The robot's drive battery slides in from the rear under the deck, and this part carries and guides it. Datum: the floor under the robot's middle, y rearward.

- Battery box: 164 mm wide, about 11 kg. It rests at z 52, reaches up to z 188.5 and lies between y 98 and 372.
- Deck: underside at z 190, with M5 threads at x ±100, y ±58 and ±310. Other nuts, up to 8.7 mm across, hang below it at x ±100, y ±343, 90, 214, -240 and -284.
- End plates close both ends at y ±372, the rear one only from z 120 up. They are screwed on with M5 at x ±101, z 143 and 167.
- Battery stop: a separate steel angle, 120 mm wide and 30 mm high, spot-welded to this part's floor with its upright face at y 94.5. Foam fills the 3.5 mm between it and the box's front.
- Between y -165 and 75 the drives leave only x ±92 free below z 160.

Keep at least 35 mm above the floor. The box goes in and out for years, and jolts reach 3 g. We need 100 a year.

An 11 kg box has to slide, hang from the deck and be closed in at both ends. One folded sheet does the first two. For the third it carries the rear plate and the welded stop; the front plate closes the tunnel, but it is 470 mm ahead of the box and doesn't hold it. I use 2 mm galvanised steel, laser-cut and bent to a hat; paint would be scraped off by the box.

The walls are 168 mm apart inside, which gives the box 2 mm a side, and their outsides at ±86 clear the drives by 6 mm. The floor's underside is at 50 mm. At 3 g the box weighs about 325 N, and eight screws through the flanges hold it. They don't share it evenly, since the box sits in the rear half with its middle at y 235. Reckoned as a beam between the screws at y 58 and 310, the rearmost two take 325 x 177 / 252 = 228 N, or about 115 N each, which an M5 carries easily.

The flanges lie flat under the deck. Eleven-millimetre holes let the deck's other nuts through, otherwise the flanges couldn't seat. At each end the walls turn outward into tabs with pressed-in M5 nuts for the end plates. A 40 mm wide lip at the rear of the floor bends down 45°, to 42 mm above the ground, so the box doesn't catch on the edge.

The model, in OpenSCAD:

```openscad
// Battery tunnel.

$fn = 96;
eps = 0.01;

SIDES = [1, -1];  // left, right
CLEAR_5 = 5.5;  // clearance holes
CLEAR_10 = 11;
CLINCH_5 = 6.4;  // hole for a self-clinching nut
TUBE = 30;
POST_Y = 310;
DECK_Z = 190;
SHEET = 2;  // thickness of the tunnel's metal
TUNNEL_X = 86;
TUNNEL_Z = 50;
TUNNEL_END = 372;
TUNNEL_FLANGE = 112;
TUNNEL_TAB_Z = [132, 178];
TUNNEL_LIP = [40, 10];
SEAM_X = 100;  // the line of the holes in the flanges
TUNNEL_SCREWS = both_sides([for (y = [-310, -58, 58, 310]) [SEAM_X, y]]);
END_SCREWS = both_sides([[101, 143], [101, 167]]);  // x, z
STRAP_SCREWS = four(SEAM_X, POST_Y + TUBE / 2 + 18);
SHELF_SCREWS = both_sides([[SEAM_X, 90], [SEAM_X, 214]]);
COMPUTER_AT = [0, -262];
COMPUTER_HOLES = four(SEAM_X, 22);

end = TUNNEL_END - 2 * SHEET;
low = TUNNEL_TAB_Z[0];
high = TUNNEL_TAB_Z[1];

function both_sides(points) = [for (side = SIDES, p = points) [side * p[0], p[1]]];
function four(x, y) = both_sides([[x, -y], [x, y]]);
function shifted(points, by) = [for (p = points) p + by];

function arc(centre, r, from, to) =
    let (n = ceil(abs(to - from) * $fn / 360))
    [for (i = [0 : n])
        let (a = from + (to - from) * i / n)
        centre + r * [cos(a), sin(a)]];

module holes(points, diameter, depth) {
    linear_extrude(2 * (depth + eps), center = true)
        for (p = points)
            translate(p) circle(d = diameter);
}

// Right half of the channel's section, with bends of radius t inside.
module half_section(t) {
    foot = [TUNNEL_X - 2 * t, TUNNEL_Z + 2 * t];
    shoulder = [TUNNEL_X + t, DECK_Z - 2 * t];
    polygon(concat(
        [[-eps, TUNNEL_Z]],
        arc(foot, 2 * t, -90, 0),
        arc(shoulder, t, 180, 90),
        [[TUNNEL_FLANGE, DECK_Z - t], [TUNNEL_FLANGE, DECK_Z]],
        arc(shoulder, 2 * t, 90, 180),
        arc(foot, t, 0, -90),
        [[-eps, TUNNEL_Z + t]]
    ));
}

// A bend, and a straight leg of that length, on a sheet's edge.
// The sheet's face is at y = 0, its edge at x = 0, and the leg turns toward -y.
module flange(width, t, length, angle = 90) {
    axis = [0, -2 * t];
    normal = [sin(angle), cos(angle)];
    tip = axis + length * [cos(angle), -sin(angle)];
    linear_extrude(width, center = true)
        polygon(concat(
            [[-eps, 0]],
            arc(axis, 2 * t, 90, 90 - angle),
            [tip + 2 * t * normal, tip + t * normal],
            arc(axis, t, 90 - angle, 90),
            [[-eps, -t]]
        ));
}

difference() {
    union() {
        rotate([90, 0, 0])
            linear_extrude(2 * end, center = true)
                for (m = [0, 1])
                    mirror([m, 0]) half_section(SHEET);

        for (mx = [0, 1], my = [0, 1])
            mirror([mx, 0, 0]) mirror([0, my, 0])
                translate([TUNNEL_X - SHEET, end, (low + high) / 2])
                    rotate([0, 0, 90])
                        flange(high - low, SHEET, TUNNEL_FLANGE - TUNNEL_X - SHEET);

        // leads the battery in
        translate([0, end, TUNNEL_Z + SHEET])
            rotate([90, 0, 90])
                flange(TUNNEL_LIP[0], SHEET, TUNNEL_LIP[1], 45);
    }

    for (way = SIDES)
        translate([0, way * TUNNEL_END, 0])
            rotate([90, 0, 0])
                holes(END_SCREWS, CLINCH_5, SHEET);

    translate([0, 0, DECK_Z]) {
        holes(TUNNEL_SCREWS, CLEAR_5, SHEET);
        // room for the deck's nuts
        holes(concat(STRAP_SCREWS, SHELF_SCREWS, shifted(COMPUTER_HOLES, COMPUTER_AT)), CLEAR_10, SHEET);
    }
}
```
